Inside a hand bilge pump a rubber flap has to be held on its seat by something the owner can take out with two fingers, through a 71 mm opening above. Datum: port axis on the seat, Y up, Z into the pump. The flap is 2 mm thick and 36 across; its tab, 34 wide, reaches Y 21.5, with 2.4 mm holes at X ±13, Y 18.5. Nip it by 0.5 mm just above Y 16, about 60 N in all. The housing offers four ribs, 2 mm wide, at X ±4.5 and ±13.5, their faces 5.2 off the seat at Y 18; a ceiling at Y 22.5; two rails, down to Y -2.5, with inner edges that lean out from X ±21.4 at the ceiling to ±21.6 at Y 4, where their backs are 3.4 off the seat; and two notches, 2.2 deep in the seat, X 14 to 23, with floors at Y -15.2. Salt water, diesel; 20,000 a year.

Fingers must bend it again and again while wet, so I choose acetal, injection moulded: a bar with two sprung arms.

The bar wedges up under the ribs. Its back has a 12° lead-in, then a flat at 5.2 mm. Four ridges, each 4 mm long, bite the tab straight in front of the ribs, so the nip passes through the bar and doesn't load the arms. Two 3.2 mm pegs carry the flap.

Each arm is 1.8 mm thick and has a barb that hooks 0.7 mm behind its rail. Snapping in bends it over 12 mm, a strain of about 1.5 x 1.8 x 0.7/12² = 1.3%. Tabs stand out into the pump for pinching.

A square toe at each arm's end reaches 1.8 mm into a notch, and its floor keeps the bar from sliding down out of its wedge. The bar's top stays 0.8 mm below the ceiling, which leaves room for the gate's stub.

CAD program (CadQuery, mm):

```python
"""Inlet frame. A bar that wedges under the body's ribs and nips the flap's tab, and two sprung arms that clip behind the rails; pinch their tabs to take it out"""

from math import radians, tan
import cadquery as cq

WALL = 3.5
CORE_DRAFT = 0.6
BODY_TOP = 124
PORT_Z = 98
RAIL_BACK = 3
BACKING_RIBS = 4
BACKING_PITCH = 9
PLAY = 0.2
FLAP_T = 2
FLAP_NIP = 0.5
FLAP_HINGE = 16
FRAME_HALF = 21.2
FRAME_T = 5.2
PEG_D = 3.2
PEG_X = 13
PEG_Y = 18.5
NIP_L, NIP_ROOT, NIP_CREST, BAR_LAND, BAR_LEAD = 4, 1.6, 0.5, 2, 12  # the bar's ridges, and the land and lead-in angle of its back
CLIP_T, CLIP_END, CLIP_BARB, CLIP_BARB_L, CLIP_TAB = 1.8, -15, 1.1, 4, 4  # the frame's sprung arms
TOE_L, TOE_H = 2.6, 1.8  # square toes at their ends
GATE_ROOM = 0.8  # between the bar's top edge and the body's ceiling, for the gate's vestige


def slope(angle):
    return tan(radians(angle))


CEILING = BODY_TOP - WALL
FRAME_TOP = CEILING - PORT_Z - GATE_ROOM
CLIP_CATCH = RAIL_BACK + (CEILING - PORT_Z - CLIP_BARB_L) * 2 * slope(CORE_DRAFT)

face, inner = FLAP_T + PLAY, FRAME_HALF - CLIP_T
frame = (
    cq.Workplane("XY", origin=(0, 0, face))
    .moveTo(FRAME_HALF, FRAME_TOP)
    .lineTo(-FRAME_HALF, FRAME_TOP)
    .lineTo(-FRAME_HALF, CLIP_END)
    .lineTo(-inner, CLIP_END)
    .lineTo(-inner, FLAP_HINGE - 1)
    .tangentArcPoint((-inner + 1, FLAP_HINGE), relative=False)
    .lineTo(inner - 1, FLAP_HINGE)
    .tangentArcPoint((inner, FLAP_HINGE - 1), relative=False)
    .lineTo(inner, CLIP_END)
    .lineTo(FRAME_HALF, CLIP_END)
    .close()
    .extrude(FRAME_T - face, taper=CORE_DRAFT)
)

# The bar's back has a lead-in and a land; a short ridge bites the tab straight in front of each rib
lead_top, lead_end = FRAME_T + BAR_LAND * slope(BAR_LEAD), FRAME_TOP + 1
lead_in = (
    cq.Workplane("YZ")
    .polyline([
        (FLAP_HINGE, lead_top),
        (lead_end, lead_top - (lead_end - FLAP_HINGE) * slope(BAR_LEAD)),
        (lead_end, lead_top),
    ])
    .close()
    .extrude(FRAME_HALF + 1, both=True)
)
frame = frame.cut(lead_in)

ridge = (
    cq.Workplane("YZ", origin=(0, FLAP_HINGE + NIP_ROOT / 2, 0))
    .polyline([
        (-NIP_ROOT / 2, face),
        (-NIP_CREST / 2, FLAP_T - FLAP_NIP),
        (NIP_CREST / 2, FLAP_T - FLAP_NIP),
        (NIP_ROOT / 2, face),
    ])
    .close()
    .extrude(NIP_L / 2, both=True)
)
for i in range(BACKING_RIBS):
    frame = frame.union(ridge.translate(((i - (BACKING_RIBS - 1) / 2) * BACKING_PITCH, 0, 0)))

# Each arm ends in a toe, which the barb in its middle keeps in the seat's notch
arm = (
    cq.Workplane("YZ", origin=(inner + 0.05, 0, 0))
    .polyline([
        (CLIP_END + 0.1, -TOE_H),
        (CLIP_END + TOE_L, -TOE_H),
        (CLIP_END + TOE_L + PLAY, 2 * PLAY),
        (0, 2 * PLAY),
        (FLAP_HINGE, face),
        (FLAP_HINGE, face + 1),
        (CLIP_END + 0.1, face + 1),
    ])
    .close()
    .extrude(CLIP_T - 0.1)
)
tab = (
    cq.Workplane("YZ", origin=(inner + 0.05, 0, 0))
    .polyline([
        (CLIP_END + 2, FRAME_T - 1),
        (-CLIP_BARB_L, FRAME_T - 1),
        (-2 * CLIP_BARB_L, FRAME_T + CLIP_TAB),
        (CLIP_END + 4, FRAME_T + CLIP_TAB),
    ])
    .close()
    .extrude(CLIP_T - 0.1)
)
barb = (
    cq.Workplane("XZ")
    .polyline([
        (inner + 1, 0.8),
        (FRAME_HALF, 0.8),
        (FRAME_HALF + CLIP_BARB, CLIP_CATCH - 0.6),
        (FRAME_HALF + CLIP_BARB, CLIP_CATCH),
        (inner + 1, CLIP_CATCH),
    ])
    .close()
    .extrude(-CLIP_BARB_L)
)
peg = cq.Workplane("XY", origin=(PEG_X, PEG_Y, PLAY)).circle(PEG_D / 2).extrude(face - PLAY)

for part in (arm, tab, barb, peg):
    frame = frame.union(part).union(part.mirror("YZ"))

result = frame
```
